The front of an outdoor instrument needs a screw-on cover that carries its window. Heights run forward from the case's front face.

1. Case: bored 103 mm for 6 mm behind that face, with a lead-in chamfer from 104.4 mm over the first 1.4 mm, then M102 x 1.5 thread down to -13 mm and a relief of 102.3 mm down to -16 mm. An O-ring 98 x 2 must seal in the bore.
2. Window: glass 94 x 4 mm on a rubber gasket, 88 mm outside, 82 mm inside, 2 mm thick. The gasket wants 20% squeeze and must never exceed 30%.
3. A threaded ring, M96 x 1.5 and 10 mm long, presses the glass forward from inside.
4. The display's face is at 18 mm, and the glass must stay at least 2 mm in front of it. Screen and keys fill a circle of 75 mm.
5. It is opened by gloved hands, or with a bar if it sticks.
6. IP67, sun and rain, -40 to 60 °C. 3,000 a year.

Grip, window seat and two threads in one ring suit a die casting in A380. Threads, groove and window seat are turned in one chucking, so they run true to each other, and the outside is powder coated.

A spigot 14 mm long enters the case. Its O-ring groove has a floor of 99.7 mm, which squeezes the cord by 17%. A full flank and a relief part the groove from the thread, which engages over 5.2 mm, about three and a half turns. A shoulder under the 111 mm bead ends the screwing.

The gasket seat lies at 26.5 mm, which puts the glass's inner face at 20.9 mm, 2.9 mm clear of the display. A land round the gasket, 1.4 mm lower, meets the glass at 30% squeeze. The 80 mm opening shows the whole 75 mm circle.

Twenty-four shallow flutes give gloves a hold, and four notches in the front rim take a bar. Both run along the die's pull.

The part in CadQuery (millimetres):

```python
"""Cover."""

from math import radians, sqrt, tan
import cadquery as cq

RELIEF = 3
GROOVE_W = 2.7
COVER_GLAND = 1.65
STOCK = 0.5
COVER_THREAD = 102
SEAL_BORE = 103
BEAD_D, BEAD_H, COVER_D, FRONT_D, COVER_H, RIM_D, OPENING_D, OPENING_Z = 111, 3, 108, 103.5, 34, 92, 80, 28
FLUTES, FLUTE_STEP, FLUTE_R, FLUTE_DEEP, FLUTE_LEAN = 6, 11, 17, 0.8, 5
NOTCH_TOP, NOTCH_FLOOR, NOTCH_DEEP = 16, 11, 3.5
COVER_SPIGOT, COVER_ROOM, COVER_DRAFT, SEAT_D, SEAT_Z = 14, 95.4, 1.6, 94.5, 26.5
COVER_GROOVE = (SEAL_BORE - 2 * COVER_GLAND, -1.5 - GROOVE_W, -1.5)
FLANK_D, FLANK_Z = SEAL_BORE - 0.2, COVER_GROOVE[1] - 1.3  # a full flank stands between the O-ring and the thread
COVER_RELIEF = (COVER_THREAD - 2.2, FLANK_Z - 2.3, FLANK_Z)
COVER_OUTSIDE = [(COVER_THREAD - 2, -COVER_SPIGOT), (COVER_THREAD, 1 - COVER_SPIGOT), (COVER_THREAD, FLANK_Z - 1),
                 (FLANK_D, FLANK_Z - 0.6), (FLANK_D, 0), (BEAD_D - 1, 0), (BEAD_D, 0.5), (BEAD_D, BEAD_H + 1)]
GLASS_T = 4
GASKET_D = 88
GASKET_T = 2
GASKET_SQUEEZE = 0.4
REBATE_D, LAND_Z = GASKET_D + 0.6, SEAT_Z - 0.7 * GASKET_T  # a land round the gasket limits its squeeze
GLASS_Z = SEAT_Z - GASKET_T + GASKET_SQUEEZE - GLASS_T
RETAINER_THREAD = 96
RETAINER_L = 10
RETAINER_Z = GLASS_Z - RETAINER_L
SEAT_RELIEF = (RETAINER_THREAD + 0.3, GLASS_Z + 0.5 - RELIEF, GLASS_Z + 0.5)
COVER_INSIDE = [(SEAT_RELIEF[0], -COVER_SPIGOT), (SEAT_RELIEF[0], RETAINER_Z - 1), (SEAT_D, RETAINER_Z), (SEAT_D, LAND_Z),
                (REBATE_D, LAND_Z), (REBATE_D, SEAT_Z)]


def turned(profile):
    """The solid of a closed (diameter, height) profile."""
    return (
        cq.Workplane("XZ")
        .polyline([(d / 2, z) for d, z in profile])
        .close()
        .revolve(360, (0, 0, 0), (0, 1, 0))
    )


def ring(d, start, end, other_d):
    return turned([(d, start), (other_d, start), (other_d, end), (d, end)])


def narrowed(d, length, draft):
    return d - 2 * abs(length) * tan(radians(draft))


def drafted(d, start, end, draft):
    """A round solid of diameter d at start, which narrows toward end."""
    return turned([(0, start), (d, start), (narrowed(d, end - start, draft), end), (0, end)])


def cover_room():
    room = drafted(COVER_ROOM, -COVER_SPIGOT - STOCK, LAND_Z - STOCK, COVER_DRAFT).edges(">Z").fillet(1)
    return room.union(drafted(REBATE_D - STOCK, LAND_Z - STOCK, SEAT_Z - STOCK, 8))


def cover_casting():
    flute_angles = [quarter + (k - (FLUTES - 1) / 2) * FLUTE_STEP for quarter in range(0, 360, 90) for k in range(FLUTES)]
    bulge = 0.8 / sqrt(2)  # the lip of the opening rises at 45 degrees
    cover = (
        cq.Workplane("XZ")
        .moveTo(OPENING_D / 2, OPENING_Z)
        .lineTo(OPENING_D / 2 - 0.2, SEAT_Z - 1)
        .lineTo(0, SEAT_Z - 1)
        .lineTo(0, BEAD_H)
        .lineTo(COVER_D / 2, BEAD_H)
        .lineTo(FRONT_D / 2, COVER_H)
        .lineTo(RIM_D / 2, COVER_H)
        .threePointArc(((OPENING_D + RIM_D) / 4 - bulge, (OPENING_Z + COVER_H) / 2 + bulge), (OPENING_D / 2, OPENING_Z))
        .close()
        .revolve(360, (0, 0, 0), (0, 1, 0))
        .faces(">Z")
        .edges(cq.selectors.RadiusNthSelector(-1))
        .fillet(1.5)
    )

    flute = (
        cq.Workplane("XY")
        .center(FLUTE_R, 0)
        .circle(FLUTE_R)
        .extrude(COVER_H, both=True)
        .rotate((0, 0, 0), (0, 1, 0), -FLUTE_LEAN)
        .translate((FRONT_D / 2 - FLUTE_DEEP, 0, COVER_H))
    )
    for angle in flute_angles:
        cover = cover.cut(flute.rotate((0, 0, 0), (0, 0, 1), angle))

    notch = (
        cq.Workplane("XZ")
        .polyline([(-NOTCH_FLOOR / 2, COVER_H - NOTCH_DEEP), (NOTCH_FLOOR / 2, COVER_H - NOTCH_DEEP),
                   (NOTCH_TOP / 2, COVER_H), (-NOTCH_TOP / 2, COVER_H)])
        .close()
        .extrude(COVER_D, both=True)
    )
    for angle in (45, 135):  # notches for a bar that loosens the cover
        cover = cover.cut(notch.rotate((0, 0, 0), (0, 0, 1), angle))

    end = -COVER_SPIGOT - STOCK
    spigot = turned([(0, end), (COVER_THREAD + 2 * STOCK, end), (SEAL_BORE + 2 * STOCK, -STOCK), (BEAD_D + STOCK, -STOCK),
                     (BEAD_D + 2 * STOCK, BEAD_H - 1), (BEAD_D - 1.5, BEAD_H), (0, BEAD_H)])
    return cover.union(spigot).cut(cover_room())


cover = cover_casting().intersect(
    turned([(0, -COVER_SPIGOT), *COVER_OUTSIDE, (COVER_D, COVER_H + 1), (0, COVER_H + 1)])
)
for groove in (COVER_GROOVE, COVER_RELIEF):
    cover = cover.cut(ring(*groove, BEAD_D))
cover = (
    cover
    .cut(turned([(0, -COVER_SPIGOT), *COVER_INSIDE, (0, SEAT_Z)]))
    .cut(cq.Workplane("XY").circle(RETAINER_THREAD / 2).extrude(GLASS_Z))
    .cut(ring(*SEAT_RELIEF, 0))
)

result = cover
```
